- Top platform of a tabletop robot, where pupils screw down their own circuit boards.
- It stands on four pillars with M3 threads, at x ±34 and y ±41 mm from its centre, and is screwed down from above.
- Boards measure up to 75 × 55 mm and have M3 fixings. Their patterns vary and change each year, and new positions mustn't need new tooling.
- Two motor plugs, 5.8 × 4.5 mm in section, come up near the centre on their leads.
- Load: 10 N, at worst midway between the pillars.
- The platform may not conduct, and the mechanism below should stay visible.
- The robot is stored in a tray 170 mm square.
- Indoor use; 10,000 a year.

Unknown board patterns call for fixings that can slide, and yearly changes rule out a mould. I laser-cut the platform from 3 mm clear acrylic, which insulates and shows what is below.

A 140 mm disc fits the tray and takes the largest board between the pillar screws. Twenty slots, 3.5 mm wide and all parallel to x, let M3 screws sit anywhere along them. Across the slots the rows are fixed, so some boards will catch only two screws. Six 3.2 mm holes are added.

A 20 mm hole in the middle passes the plugs. The pillar holes are 3.4 mm.

The weakest section runs through that hole and the two slots beside it, where 42 mm of width is left. With 10 N at the middle of the 82 mm span, the stress is 205 N mm / 63 mm³ = 3.3 MPa, low for acrylic.

The model, in FreeCAD:

```python
"""Upper deck."""

import FreeCAD as App
import Part
from FreeCAD import Vector

SHEET = 3
DECK_D = 140
PILLAR_AT = (34, 41)
M3_CLEAR = 3.4
SMALL_HOLE = 3.2
UPPER_HOLE_D = 20
SLOT_W = 3.5
UPPER_SLOTS = [(-22, 22, 63), (-22, 22, 56.5), (-22, 22, 41), (-22, 22, -48),  # from x, to x, at y
               (-59.5, -20.5, 26), (-59.5, -20.5, 15), (-59.5, -20.5, 1), (-59.5, -20.5, -10.5), (-59.5, -15, -20.5), (-54.5, -19, -35),
               (20.5, 59.5, 26), (30, 59.5, 15), (20.5, 59.5, 1), (20.5, 59.5, -10.5), (15, 59.5, -20.5), (30, 54.5, -35),
               (-22.5, -13, -63), (13, 22.5, -63), (-38, -33, 55.5), (33, 38, 55.5)]
BOARD_HOLES = [(17, 21), (24, 16.5), (25.5, -32.5), (20.5, -35), (-19, 21), (-26, -28)]


def both_sides(points):
    """The points and their mirror images across the y axis."""
    return sorted({(way * x, y) for x, y in points for way in (-1, 1)})


def both_edges(x, y):
    return [(x, y), (x, -y)]


def slot(start, end, y):
    """A slot through the sheet, with round ends at start and end."""
    r = SLOT_W / 2
    low_left = Vector(start + r, y - r, 0)
    low_right = Vector(end - r, y - r, 0)
    top_right = Vector(end - r, y + r, 0)
    top_left = Vector(start + r, y + r, 0)
    outline = Part.Wire([
        Part.LineSegment(low_left, low_right).toShape(),
        Part.Arc(low_right, Vector(end, y, 0), top_right).toShape(),
        Part.LineSegment(top_right, top_left).toShape(),
        Part.Arc(top_left, Vector(start, y, 0), low_left).toShape(),
    ])
    return Part.Face(outline).extrude(Vector(0, 0, SHEET))


def hole(x, y, diameter):
    return Part.makeCylinder(diameter / 2, SHEET + 2, Vector(x, y, -1))


PILLARS = both_sides(both_edges(*PILLAR_AT))

deck = Part.makeCylinder(DECK_D / 2, SHEET)
cuts = [slot(start, end, y) for start, end, y in UPPER_SLOTS]
cuts.append(hole(0, 0, UPPER_HOLE_D))
cuts += [hole(x, y, M3_CLEAR) for x, y in PILLARS]
cuts += [hole(x, y, SMALL_HOLE) for x, y in BOARD_HOLES]

result = deck.cut(cuts)
Part.show(result)
```
